This is the lower half of a clamp that holds three inflatable silicone fingers in a row; with two to a gripper, 100 are needed a year. Its upper face is the datum, with x outward and y along the row.

A cover of 152 x 65 mm lies on that face, held by M3 screws at (±28.5, 0 and ±47), (6, ±71) and (9, ±23.5), each reaching 4 mm down. The fingers pass through at y = 0 and ±47. Each has a D-shaped neck, 35.2 x 35.7 mm, and a flange that stands 2.9 mm out all round and is 4 mm thick. The flange's underside sits 6.5 mm down, and the finger's free part starts at 9.5 mm. Pilots on the cover come down 3.3 mm and squeeze the flanges.

A ring of 2 mm silicone cord must keep wash water out of the joint. Filled with air at 1.2 bar, the fingers push sideways with 14 N each, and what they lift pulls each down with 11.5 N, at up to 80 °C.

Light weight matters at the end of a robot arm, and this is a large part: about 50 g in PA12, against 400 g in steel. I print it and seal it with epoxy.

The plate is 9.5 mm thick. Each finger gets a D-shaped window and above it a recess 3 mm wider, which leaves a 3 mm ledge under the flange. The cover's pilot then has 3.2 mm left for a 4 mm flange, a squeeze of 20 %. The windows' lower edges are rounded to 1 mm, since the silicone bends over them.

Nylon threads would wear, so ten holes take brass M3 inserts. The two between the fingers hold up the webs, which would otherwise sag away from the flanges. They sit at x = 9, where the D shapes taper and the web is about 15 mm wide; at the heels it is only 5 mm.

One groove, 2.6 mm wide and 1.5 mm deep, runs round all three windows and squeezes the cord by a quarter. But the two web screws stand inside it, and put in dry they would let wash water creep past their heads and through the cover into the joint. So I have both bedded in food-grade silicone sealant, under the head and round the shank, each time the cover is screwed on. The sealant then needs a day to cure before the first wash.

CAD program (build123d, mm):

```python
"""Block plate. Carries three fingers by their flanges. Its upper face, the brief's datum, lies at z = -13 here."""

import math
from build123d import *

NOSE_X, NOSE_R = 4, 13.5
HEEL, HEEL_R, FLANK_R = 13.5, 4.5, 84
RIM = 11  # the helper body that shapes a socket stands this far round the window
PAD_H, CAP_T, SEAL_GAP, RING_T = 6, 7, 1.5, 8
CAP_EDGE = 2.5
LIP_T, LIP_R = 3, 1  # the ledge that carries the finger's flange
RECESS_W = 3
LEAD_IN = 0.5
M3_INSERT_D = 4
M3_INSERT_L = 5
INSERT_ROOM = 1.5
CAP_Z = -PAD_H - CAP_T
RING_Z = CAP_Z - SEAL_GAP
FOOT_Z = RING_Z - RING_T
SEAT_Z = FOOT_Z + LIP_T
FINGER_PITCH = 47
BLOCK_L, BLOCK_W, BLOCK_OUTER_R, BLOCK_INNER_R = 152, 65, 28, 16
BLOCK_SCREW_X = 28.5
SEAM_EDGE = 0.4
END_SCREW_X, END_SCREW_Y = 6, 71  # keep the block's ends shut over the outer fingers
WEB_SCREW_X = 9  # one screw between each two fingers holds the plate's web up against their flanges; inside the groove, so bedded in sealant
GROOVE_AT, GROOVE_W, GROOVE_DEEP = 5.6, 2.6, 1.5  # the seal's groove round the windows
FINGER_ROW = [(0, k * FINGER_PITCH) for k in (-1, 0, 1)]
RIM_SCREWS = [(k * BLOCK_SCREW_X, y) for k in (-1, 1) for _, y in FINGER_ROW]
BLOCK_SCREWS = RIM_SCREWS + [(x, k * y) for x, y in ((END_SCREW_X, END_SCREW_Y), (WEB_SCREW_X, FINGER_PITCH / 2)) for k in (-1, 1)]


def d_path(grow):
    """The window's outline, grown all round: (x, y, radius of the arc that ends there), anticlockwise from the nose."""
    nose, heel = Vector(NOSE_X, 0), Vector(-HEEL, HEEL)
    a, b, span = FLANK_R - NOSE_R, FLANK_R - HEEL_R, (heel - nose).length
    centre = nose + (heel - nose).normalized().rotate(Axis.Z, math.degrees(math.acos((a * a + span * span - b * b) / (2 * a * span)))) * a
    p, q = (centre + (c - centre).normalized() * (FLANK_R + grow) for c in (nose, heel))
    back, nose_r, flank_r, heel_r = -HEEL - HEEL_R - grow, NOSE_R + grow, FLANK_R + grow, HEEL_R + grow
    return [(p.X, p.Y, nose_r), (q.X, q.Y, flank_r), (back, HEEL, heel_r), (back, -HEEL, 0),
            (q.X, -q.Y, heel_r), (p.X, -p.Y, flank_r)]


def outline(path, z):
    with BuildSketch(Plane.XY.offset(z)) as shape:
        with BuildLine():
            for start, end in zip(path[-1:] + path, path):
                RadiusArc(start[:2], end[:2], -end[2]) if end[2] else Line(start[:2], end[:2])
        make_face()
    return shape.sketch


def d_shape(grow, z=0):
    return outline(d_path(grow), z)


def block_shape(width, length, inner_r, outer_r, z=0):
    with BuildSketch(Plane.XY.offset(z)) as shape:
        Rectangle(width, length)
        fillet(shape.vertices().group_by(Axis.X)[0], inner_r)
        fillet(shape.vertices().group_by(Axis.X)[-1], outer_r)
    return shape.sketch


def groove_line(grow=0, z=0):
    """Round all three windows, with half a D at each end."""
    nose_r = NOSE_R + GROOVE_AT + grow
    ends = [(x, y + math.copysign(FINGER_PITCH, y), r) for x, y, r in d_path(GROOVE_AT + grow)]
    return outline([(NOSE_X + nose_r, -FINGER_PITCH, nose_r), (NOSE_X + nose_r, FINGER_PITCH, 0), *ends], z)


def edges_at(shape, z):
    return shape.edges().filter_by(lambda e: abs(e.bounding_box().min.Z - z) < 1e-3 and e.bounding_box().size.Z < 1e-3)


def finger_socket(top):
    """What the plate leaves free for one finger: recess and window, with no sharp edge on the silicone."""
    with BuildPart() as wall:
        extrude(d_shape(RIM, FOOT_Z), top - FOOT_Z, dir=(0, 0, 1))
        extrude(d_shape(0, FOOT_Z), LIP_T, dir=(0, 0, 1), mode=Mode.SUBTRACT)
        extrude(d_shape(RECESS_W, SEAT_Z), top - SEAT_Z, dir=(0, 0, 1), mode=Mode.SUBTRACT)
        floor, seat, rim = wall.faces().filter_by(Plane.XY).sort_by(Axis.Z)
        chamfer(seat.inner_wires()[0].edges() + rim.inner_wires()[0].edges(), LEAD_IN)
        fillet(wall.faces().sort_by(Axis.Z)[0].inner_wires()[0].edges(), LIP_R)
    with BuildPart() as socket:
        extrude(d_shape(RECESS_W + 1, FOOT_Z), top - FOOT_Z, dir=(0, 0, 1))
        add(wall.part, mode=Mode.SUBTRACT)
    return socket.part


with BuildPart() as plate:
    extrude(block_shape(BLOCK_W, BLOCK_L, BLOCK_INNER_R, BLOCK_OUTER_R, FOOT_Z), CAP_Z - FOOT_Z, dir=(0, 0, 1))
    fillet(edges_at(plate, FOOT_Z), CAP_EDGE)
    chamfer(edges_at(plate, CAP_Z), SEAM_EDGE)
    with Locations(*FINGER_ROW):
        add(finger_socket(CAP_Z), mode=Mode.SUBTRACT)
    extrude(groove_line(GROOVE_W / 2, CAP_Z) - groove_line(-GROOVE_W / 2, CAP_Z), GROOVE_DEEP, dir=(0, 0, -1), mode=Mode.SUBTRACT)
    with Locations(*[(x, y, CAP_Z) for x, y in BLOCK_SCREWS]):
        Hole(M3_INSERT_D / 2, M3_INSERT_L + INSERT_ROOM)

result = plate.part
```
